Where a servo's lead leaves its metal case, something must stop the edge from cutting the cores and keep a pull off the solder joints. The datum is the lead's axis at the case's end face.

1. Lead: three 1.2 mm cores side by side, straight out through the end face.
2. Opening: a notch 4.2 mm wide, its floor 1.6 mm below the axis. A second case part closes it 2.4 mm above the axis.
3. Behind a 1 mm thick sill, the lower part has a pocket 1 mm deep. The closing part has a groove 3.7 x 1.1 mm, 1 mm deep, starting 1 mm inside.
4. Outside, up to 6 mm of length is free.
5. The part is laid in before the case closes, with no glue or tools.
6. It sees dew, traces of grease and -10 to 75 °C: air of up to 45 °C, and a case that the motor warms by 30 K.
7. Annual quantity: 2,000.

Rubber can seal, grip and bend at once, and NBR stands the grease and the 75 °C, as it is good for about 100 °C. The grommet is moulded, with a side core for the lead's hole.

The hole is a flat slot, 3.6 x 1.2 mm, the size of the three cores. The neck is as wide as the notch but 4.4 mm high in a 4.0 mm opening. Closing the case presses it down by 0.4 mm, and this makes it grip the lead.

Two lips, 3.6 mm wide, 1 mm thick and 1 mm high, drop behind the sill and into the groove above. A light pull on the lead then ends in both case parts and not in the solder. Only friction holds the cores, though. At the sill, 0.4 mm off 3.2 mm of rubber, at a modulus of about 4 MPa, presses with 0.5 MPa; between the lips it is 0.4 mm off 5.2 mm, and 0.3 MPa. Each acts on 3.6 x 1 mm above and below the cores, and with a friction of 0.5 that holds about 3 N. A harder pull slides the cores through and reaches the solder, so the part as drawn does not keep every pull off it.

The three cores must therefore be tied together with thread, close behind the neck, before the case closes. The tied bundle is about 3 mm thick, so it stops at the 1.2 mm slot and hands the pull to the lips. A pull of 10 N shears the two lips, 3.6 x 1 mm each, with 1.4 MPa, which NBR bears; a pull test must still show that tie and lips hold it. Even then the plug must be drawn by its housing and never by the lead.

Outside, a 5 mm sleeve tapers from 6 x 5.6 to 4.8 x 3.8 mm. Its broad root covers the edges of the notch, and its thinner tip yields more, so the lead bends gradually.

CAD program (build123d, mm):

```python
"""Grommet."""

from build123d import *

LOWER_H = 14.4
LEAD_D = 1.2
LEAD_Z = 12
NOTCH_W, NOTCH_Z, SILL_T = 4.2, 10.4, 1
LIP_H = 1
LIP_W = 3.6
GROMMET_L, GROMMET_ROOT, GROMMET_TIP, GROMMET_R = 5, (6, 5.6), (4.8, 3.8), 1.6
GROMMET_NECK_L = 2
LIP_T = GROMMET_NECK_L - SILL_T
GRIP_H = 0.4  # the closing case part presses the neck down by this much, and the neck grips the lead


def level(z):
    return Plane.XY.offset(z)


def lip_outline(play=0):
    """A lip of the grommet seen from above, behind the sill; the case's end face is x = 0."""
    with BuildSketch() as sketch:
        with Locations((SILL_T + (LIP_T + play) / 2, 0)):
            SlotOverall(LIP_W + play, LIP_T + play, rotation=90)
    return sketch.sketch


def lead_hole():
    with BuildSketch() as sketch:
        SlotOverall(3 * LEAD_D, LEAD_D)
    return sketch.sketch


def grommet_blank():
    """The grommet without its hole: the lead's axis is x, and the case's end face is x = 0."""
    with BuildPart() as blank:
        for x, size in ((0, GROMMET_ROOT), (-GROMMET_L, GROMMET_TIP)):
            with BuildSketch(Plane.YZ.offset(x)):
                RectangleRounded(*size, GROMMET_R)
        loft()
        neck_h = LOWER_H - NOTCH_Z + GRIP_H
        with Locations((0, 0, NOTCH_Z - LEAD_Z)):
            Box(GROMMET_NECK_L, NOTCH_W, neck_h, align=(Align.MIN, Align.CENTER, Align.MIN))
        with BuildSketch(level(NOTCH_Z - LEAD_Z - LIP_H)):
            add(lip_outline())
        extrude(amount=neck_h + 2 * LIP_H)
    return blank.part


with BuildPart() as grommet:
    add(grommet_blank())
    with BuildSketch(Plane.YZ):
        add(lead_hole())
    extrude(amount=GROMMET_L, both=True, mode=Mode.SUBTRACT)

result = grommet.part
```
